- Closes the side pocket in one arm of a camera fork. Gears and an angle sensor lie behind it on one side, a wiring board on the other.
- Datum: back face of the fork, y forward, z up from the arm's centreline. The arm's side face is 48 mm high, square at y = 0 and rounded to 24 mm about the tilt axis at y = 72.
- M2 threads, 5 mm grip, at y = 5, 38 and 72 with z = ±20.8, and at (92.8, 0).
- A 1 mm O-ring cord in the fork runs along a line 36 mm high round the pocket.
- The angle sensor, 10 × 10 mm, is glued to the cover's inside at the tilt axis and needs a flat seat.
- Dry gas at 0.5 bar inside; sewage and scrapes along pipe walls outside.
- 300 a year, for both sides.

The cover must stay flat between screws up to 42 mm apart, or the thin cord loses its squeeze. Gas presses on about 2,900 mm²: 0.05 MPa gives 145 N, or 21 N a screw. Strength is therefore easy, and stiffness and knocks set the thickness.

At 3 mm, 6061 plate spanning 42 mm bows by about 0.01 mm under that pressure. It also leaves about 2 mm of metal below the 1 mm deep countersinks.

The screws are countersunk so that no head catches on a pipe joint. A 0.5 mm chamfer and 2 mm corners at the back take off the sharp edges.

The outline follows the arm's side face and is symmetric about its centreline. The inner face is plain, with no groove or recess. So one part fits left and right, and the sensor's seat comes free. It is milled from plate in one simple outline, with no tooling.

The part in CadQuery (millimetres):

```python
"""Fork cover, as it lies on the right arm.

x runs forward from the fork's back face and y up from the arm's centreline: the brief's y and z. z runs outward from the cover's inner face.
"""

import cadquery as cq

SIDES = (-1, 1)
CLEARANCE = {2: 2.4, 2.5: 2.9, 3: 3.4, 4: 4.5, 5: 5.5, 6: 6.6}
SUNK_HEAD = 2.24
FINE_MODULE = 0.6
FINE_TEETH = 51
FINE_PINION = 17
PINION_STEP, FINE_STEP = FINE_MODULE * (FINE_TEETH + FINE_PINION) / 2, FINE_MODULE * FINE_TEETH
FORK_Z = 24
TILT_MOTOR_Y = 21
TILT_IDLER_Y = TILT_MOTOR_Y + PINION_STEP
TILT_Y = TILT_IDLER_Y + FINE_STEP
COVER_T = 3
COVER_SCREWS = [*((y, s * 20.8) for y in (5, 38, TILT_Y) for s in SIDES), (TILT_Y + 20.8, 0)]


def arm_outline(back, radius):
    """Side view of the fork's arm: square behind, round about the tilt axis."""
    return (
        cq.Workplane("XY")
        .moveTo(TILT_Y, radius)
        .lineTo(back, radius)
        .lineTo(back, -radius)
        .lineTo(TILT_Y, -radius)
        .threePointArc((TILT_Y + radius, 0), (TILT_Y, radius))
        .close()
    )


cover = arm_outline(0, FORK_Z).extrude(COVER_T)
cover = cover.edges("|Z and <X").fillet(2)
cover = cover.faces(">Z").edges().chamfer(0.5)
cover = (
    cover.faces(">Z")
    .workplane(origin=(0, 0, COVER_T))
    .pushPoints(COVER_SCREWS)
    .cskHole(CLEARANCE[2], SUNK_HEAD * 2, 90)
)

result = cover
```
